To change position on an indexing head, the user pulls a sprung pin back with finger and thumb. This is the part they hold, and it also stops the pin's forward travel.

From the fixed stop face, going backwards:
- Stop face: a flat ring, 4.5 mm inside and 9.9 mm outside.
- Pin: a 3.98 mm stem out to 3 mm, then an M3 thread out to 8 mm.
- A cap screw sits 16 mm below the pin's axis. Its 10 mm head reaches 7.6 mm back, and a hex key must get to it.

Use:
- Pull of up to 15 N over 4.5 mm, with oily fingers.
- Some sideways push, which the pin's thread should not carry.
- The spring snaps it back onto the stop face each time.

Quantity 100 a year; cutting oil and chips.

Oily fingers need an edge to pull behind, so the knob is a narrow neck with a wider head. It is turned from 303 stainless, which machines freely and does not rust.

The neck is 8 mm across, so it lands fully on the stop ring. At 9.5 mm long it carries the head 1.9 mm past the nearby screw head, leaving room for fingertips. The head is 16 mm across and 4 mm thick, which keeps the way to that screw open for a key. A straight knurl of 62 grooves, 0.35 mm deep, gives grip.

Inside, a 4 mm bore takes the pin's stem for the first 3 mm and carries sideways push. The M3 thread behind it goes to 9 mm, 1 mm beyond the pin's end, so the stem's shoulder seats first. The drilling stops at 10.5 mm, leaving 3 mm of solid head.

The part in CadQuery (millimetres):

```python
"""Pull knob."""

import cadquery as cq

EDGE = 0.3  # edge break
PITCH = {3: 0.5, 4: 0.7, 5: 0.8, 6: 1, 13: 0.75}
PULL_TAP = (3, 9, 10.5)
TAIL_BORE = 4
PIN_PILOT = 3
PULL_D, PULL_T, PULL_NECK_D, PULL_NECK_L = 16, 4, 8, 9.5
KNURLS, KNURL_W, KNURL_DEPTH = 62, 0.7, 0.35  # straight knurl DIN 82 RAA 0.8


def turned(outline):
    """An outline of (radius, z), closed to the axis and revolved."""
    points = [(0, outline[0][1]), *outline, (0, outline[-1][1])]
    return cq.Workplane("XZ").polyline(points).close().revolve(360, (0, 0, 0), (0, 1, 0))


def land(d, start, end, first=EDGE, last=EDGE):
    """Outline of one diameter, with a chamfer at its first and last edge."""
    r = d / 2
    return list(dict.fromkeys([(r - first, start), (r, start + first), (r, end - last), (r - last, end)]))


def tapped(d, depth, drilled):
    """A blind thread and its tap drill, up from z = 0."""
    drill = cq.Workplane("XY").circle((d - PITCH[d]) / 2).extrude(drilled)
    return drill.union(cq.Workplane("XY").circle(d / 2).extrude(depth))


PULL_OUTLINE = land(PULL_NECK_D, 0, PULL_NECK_L, 0.5, 0) + land(PULL_D, PULL_NECK_L, PULL_NECK_L + PULL_T)

# straight knurl
groove = (
    cq.Workplane("XY")
    .polyline([(0, -KNURL_W / 2), (0, KNURL_W / 2), (-KNURL_DEPTH, 0)])
    .close()
    .extrude(PULL_T)
    .val()
)
knurl = (
    cq.Workplane("XY", origin=(0, 0, PULL_NECK_L))
    .polarArray(PULL_D / 2, 180 / KNURLS, 360, KNURLS)
    .eachpoint(lambda loc: groove.moved(loc), True)
)

knob = (
    turned(PULL_OUTLINE)
    .cut(knurl)
    .cut(tapped(*PULL_TAP))
    .cut(cq.Workplane("XY").circle(TAIL_BORE / 2).extrude(PIN_PILOT))  # the pin's stem takes side loads here
)

result = knob
```
